Carries the flapping drive of a 12.5 g flying toy. Datum: wing hinge axis, running fore and aft, in the plane of the spars.

- Hinge pin: 1.5 mm, knurled where it is pressed in, on the datum; rockers occupy it to 3 mm behind the spar plane.
- Crank shaft: 1.8 mm, 17 mm below, 15 rev/s. Its gear is 8.3 mm in radius, rear face 5.6 mm behind, with a hub to 7.3 mm; the shaft's head bears 16.5 mm behind.
- Idler pin: 0.8 mm, knurled where it is pressed in, 26.6 mm below; idler from 3.8 to 7 mm behind.
- Motor: 6 mm can, axis 20.9 mm below and 5.7 mm right, front face 9 mm behind; its 3.5 mm pinion is already fitted.
- Carbon tube: 1.4 mm square, 12.5 mm below, starting 8.4 mm behind and running aft.
- Foam body: grips 9 mm below and 7.9 mm behind, up to 8.7 mm each side.
- Load: two rods, 8 N each, pull hinge and crank together and apart, 1.8 mm either side of the spar plane.
- 50,000 a year.

The rods pull well in front of anything I can put behind the gears, so the frame works mainly in bending. A plain 1 mm plate strip 2.6 mm wide would see 16 × 7.9 / 0.43 = 290 MPa. I add a beam from hinge to crank, 1.1 mm wide and up to 6.7 mm deep, which brings the stress to about 25 MPa. Glass-filled nylon has the stiffness to keep the gear centres.

Moulding puts all the seats in one piece. The crank runs directly in a 1.85 mm bore 9 mm long, whose length resists the tilting of the overhung crank. The pins for hinge and idler press into blind holes only 0.01 mm tight, since this material hardly stretches; it is their knurls that hold them.

The motor enters from behind into a 2.8 mm deep sleeve, and its pinion passes a 4.2 mm hole. The tube has a square socket 4 mm deep. Two ears with a 5° taper wedge into the foam. The rear bosses and the beam are drafted to leave the mould.

The part in CadQuery (millimetres):

```python
"""Gear frame. The origin is on the hinge axis in the plane of the spars; x points to the left, y up and z forward."""

from math import acos, atan2, cos, degrees, hypot, radians, sin, tan
import cadquery as cq

SPINE = 1.4
SPINE_W = -12.5
RUN = 0.05
GLUE = 0.05
END_PLAY = 0.1
GLASS_PRESS = 0.01
DRAFT = 1
STOUT_WALL = 0.8
LEAD = 0.3
MODULE = 0.3
PINION_TEETH, IDLER_TEETH, OUTPUT_TEETH, CRANK_TEETH = 9, 45, 10, 54  # 27 : 1 to the crank
LAYER_GAP = 0.4
IDLER_LENGTH = 3.2
HINGE_PIN = (1.5, 10.6, 2.4)
CRANK_SHAFT, CRANK_BEARING = (1.8, 13.3, 2.8), 9  # it runs greased in the frame's own bore, of this length
GEAR_PIN = (0.8, 6.5, 1.6)
PIN_LEAD = 0.15
DRIVE_MOTOR = (6, 14)
CRANK_DROP = 17
MOTOR_SWING = 45  # the motor stands so far round the idler, to the right of the crank
PLATE_U, PLATE_THICK, STRIP = -7.4, 1, 2.6
RIB_THICK, RIB_FRONT, RIB_BACK, RIB_KNEE, RIB_ROOT = 1.1, -6.1, -12.4, -7, -8  # the beam between hinge and crank
EAR_W, EAR_V, EAR_HIGH, EAR_GRIP, EAR_TAPER = -9, 8.7, 2.6, 2.2, 5
TOWER_D, TOWER_FIN, FIN_U = 3.2, 4.3, -5.6
MOTOR_U, MOTOR_SEAT, MOTOR_HOLE = -9, 2.8, 4.2
BOSS_D, SPINE_SOCKET = 2.4, 4
CRANK_HUB_D, BEARING_D = 3.4, 3.6
HUB_LENGTH = 3


def polar(r, angle, about=(0, 0)):
    return (about[0] + r * cos(radians(angle)), about[1] + r * sin(radians(angle)))


def heading(a, b):
    return degrees(atan2(b[1] - a[1], b[0] - a[0]))


def centres(count, other=PINION_TEETH):
    return MODULE * (count + other) / 2


CRANK = (0, -CRANK_DROP)
IDLER = polar(centres(CRANK_TEETH, OUTPUT_TEETH), -90, CRANK)
MOTOR = polar(centres(IDLER_TEETH), 90 + MOTOR_SWING, IDLER)
IDLER_U = PLATE_U + LAYER_GAP
BEARING_END = PLATE_U - CRANK_BEARING
TOWER_U = -HUB_LENGTH - END_PLAY
IDLER_PIN_U = IDLER_U + IDLER_LENGTH + END_PLAY


def boss(centre, d, start, end, draft=0):
    """A round boss or hole along z, of diameter d at its end."""
    height = abs(end - start)
    foot = d + 2 * height * tan(radians(draft))
    pnt, way = cq.Vector(*centre, start), cq.Vector(0, 0, 1 if end > start else -1)
    if draft:
        return cq.Solid.makeCone(foot / 2, d / 2, height, pnt, way)
    return cq.Solid.makeCylinder(d / 2, height, pnt, way)


def lead_in(centre, d, mouth):
    """The mouth of a bore that runs forward from mouth."""
    return cq.Solid.makeCone(d / 2 + LEAD, d / 2, LEAD / tan(radians(30)), cq.Vector(*centre, mouth), cq.Vector(0, 0, 1))


def pin_hole(centre, d, mouth, floor):
    """A hole along z from mouth to floor, with a lead-in as deep as a pin's point."""
    way = cq.Vector(0, 0, 1 if floor > mouth else -1)
    lead = cq.Solid.makeCone(d / 2 + PIN_LEAD, d / 2, 2 * PIN_LEAD, cq.Vector(*centre, mouth), way)
    return boss(centre, d, mouth, floor).fuse(lead)


def link(a, da, b, db, u):
    """A plate round two circles, with its back at u."""
    turn = degrees(acos((da - db) / 2 / hypot(b[0] - a[0], b[1] - a[1])))
    way = heading(a, b)
    return (
        cq.Workplane("XY", origin=(0, 0, u))
        .moveTo(*polar(da / 2, way + turn, a))
        .threePointArc(polar(da / 2, way + 180, a), polar(da / 2, way - turn, a))
        .lineTo(*polar(db / 2, way - turn, b))
        .threePointArc(polar(db / 2, way, b), polar(db / 2, way + turn, b))
        .close()
        .extrude(PLATE_THICK)
    )


def beam():
    """The rods' forces close through it, from the crank's bearing up to the tower."""
    back, side = PLATE_U - PLATE_THICK, lambda u: RIB_THICK / 2 - abs(u - PLATE_U) * tan(radians(DRAFT / 2))
    foot, tower = CRANK_HUB_D / 2 + LAYER_GAP - CRANK_DROP, LEAD - TOWER_D / 2
    rib = (
        cq.Workplane("YZ")
        .polyline([(0, back), (-TOWER_D / 2, back), (RIB_KNEE, RIB_BACK), (-CRANK_DROP, RIB_BACK), (-CRANK_DROP, back), (foot, back), (foot, PLATE_U), (foot + 1, RIB_FRONT), (RIB_ROOT, RIB_FRONT),
                   (tower, TOWER_U), (0, TOWER_U)])
        .close()
        .extrude(RIB_THICK, both=True)
        .edges(cq.selectors.NearestToPointSelector((0, RIB_ROOT, RIB_FRONT)))
        .fillet(STOUT_WALL)
    )
    section = (  # drafted from the plate both ways
        cq.Workplane("XZ")
        .polyline([(way * side(u), u) for way in (1, -1) for u in (RIB_BACK, PLATE_U, 0)[::way]])
        .close()
        .extrude(CRANK_DROP)
    )
    return rib.intersect(section)


back, sleeve_d = PLATE_U - PLATE_THICK, DRIVE_MOTOR[0] + GLUE + 2 * STOUT_WALL
socket_d, ear_tip = SPINE + 2.5 * STOUT_WALL, EAR_HIGH / 2 - EAR_GRIP * tan(radians(EAR_TAPER))

ears = (
    cq.Workplane("XY", origin=(0, EAR_W, back))
    .polyline([(side * v, side * w) for side in (1, -1)
               for v, w in ((EAR_V - EAR_GRIP, -EAR_HIGH / 2), (EAR_V, -ear_tip), (EAR_V, ear_tip), (EAR_V - EAR_GRIP, EAR_HIGH / 2))])
    .close()
    .extrude(PLATE_THICK)
)

# tower, ears and motor plate
body = (
    link((0, 0), STRIP, IDLER, STRIP, back)
    .union(link((0, SPINE_W), socket_d + LEAD, CRANK, BEARING_D + LEAD, back))
    .union(link(MOTOR, sleeve_d + 0.2, IDLER, STRIP - 0.1, back))
    .union(link(MOTOR, sleeve_d - 1, CRANK, BEARING_D, back))
    .union(ears)
)

body = (
    body.union(link((0, 0), TOWER_D - 1, (0, TOWER_FIN - 0.4), 0.8, FIN_U))  # fin over the hinge
    .union(beam())
    .union(boss((0, 0), TOWER_D, back, TOWER_U))
    .union(boss(IDLER, BOSS_D, PLATE_U, IDLER_U - END_PLAY))
    .union(boss(IDLER, BOSS_D, back, IDLER_PIN_U - GEAR_PIN[1] - STOUT_WALL, DRAFT))
    .union(boss(CRANK, BEARING_D, back, BEARING_END, DRAFT / 2))
    .union(boss((0, SPINE_W), socket_d, back, back - SPINE_SOCKET, DRAFT))
    .union(boss(MOTOR, sleeve_d, back, MOTOR_U - MOTOR_SEAT, DRAFT / 2))
)

socket = cq.Workplane("XY", origin=(0, SPINE_W, back)).rect(SPINE + GLUE, SPINE + GLUE).extrude(-SPINE_SOCKET)
socket_mouth = (
    cq.Workplane("XY", origin=(0, SPINE_W, back - SPINE_SOCKET))
    .rect(SPINE + GLUE + 2 * LEAD, SPINE + GLUE + 2 * LEAD)
    .extrude(2 * LEAD, taper=30)
)

result = (
    body.cut(socket)
    .cut(socket_mouth)
    .cut(boss(MOTOR, DRIVE_MOTOR[0] + GLUE, MOTOR_U, MOTOR_U - MOTOR_SEAT))
    .cut(lead_in(MOTOR, DRIVE_MOTOR[0] + GLUE, MOTOR_U - MOTOR_SEAT))
    # the frame's blind holes that open forward, for the idler's pin and the hinge pin
    .cut(pin_hole(IDLER, GEAR_PIN[0] - GLASS_PRESS, IDLER_U - END_PLAY, IDLER_PIN_U - GEAR_PIN[1]))
    .cut(pin_hole((0, 0), HINGE_PIN[0] - GLASS_PRESS, TOWER_U, -TOWER_U - HINGE_PIN[1]))
    .cut(pin_hole(CRANK, CRANK_SHAFT[0] + RUN, BEARING_END, PLATE_U))
    .cut(boss(MOTOR, MOTOR_HOLE, 0, BEARING_END))
)
```
